Two identical side pieces stiffen the tow hitch of an indoor tow vehicle; 400 are needed a year. Measure back from the rear face of the hitch's 6 mm back plate and down from the underside of its 10 mm top plate. The back plate is 127 mm deep and the top plate reaches 147 mm back; each side piece ties the two together. Between the pair stands a 6 mm plate that carries the lifting motor, 73 to 79 mm back and down to 122 mm, and they hold its edges. The drawbar pulls straight back with 1000 N, 31 mm above the datum, shared by both pieces. A hand key must pass through to the motor, 56.5 mm back and 84 mm down, in line with a 16 mm hole in the cover outside. That cover leaves room 151 mm back and 130 mm down.

Each piece takes 500 N, acting 31 mm above its top edge. About the middle of a 127 mm deep plate that is 500 × 94.5 = 47 N m. At 6 mm thick it bends at 3 MPa, so strength does not set the thickness. I choose 6 mm S355 because it welds evenly to the 6 mm back and motor plates.

The outline follows the neighbours. The front edge covers the full depth of the back plate and the top edge runs 139 mm along the top plate. The lower edge is 93 mm long, far enough to hold the motor plate down to its foot. Beyond that the lower rear corner is cut off at a slant, since nothing there needs support.

A 16 mm hole lets the key through. Both pieces have it although the key comes from one side, so there is one blank and no left or right. They are laser-cut, tumbled and coated with the welded hitch.

The model, in CadQuery:

```python
"""Hitch gusset.

x runs back from the vehicle's nose and z up from the floor; the brief's datum lies at x = 1243, z = 162. y = 0 is the middle of the thickness.
"""

import cadquery as cq

LENGTH = 1237
CLEARANCE = 35
WALL = 6
PLATE = 10
HITCH_END = 1397
HITCH_TOP = 175
HOOD_T = 3
HITCH_PLATE_END = HITCH_END - 7
HITCH_DECK = HITCH_TOP - HOOD_T
HITCH_UNDER = HITCH_DECK - PLATE
KEY_HOLE = 16
LIFT_X = 1316
CRANK_Z = 78


def hand_key():
    """In line with the hitch motor's worm: a socket turns it from the right side, and lowers the pin without power."""
    return LIFT_X - LIFT_BOX_H / 2, CRANK_Z


LIFT_BOX_H = 33  # gearbox height

front, rear = LENGTH + WALL, HITCH_PLATE_END - 8
gusset = (
    cq.Workplane("XZ")
    .polyline([
        (front, CLEARANCE),
        (LIFT_X + 20, CLEARANCE),
        (rear, HITCH_UNDER - 30),
        (rear, HITCH_UNDER),
        (front, HITCH_UNDER),
    ])
    .close()
    .moveTo(*hand_key())
    .circle(KEY_HOLE / 2)
    .extrude(WALL / 2, both=True)
)

result = gusset
```
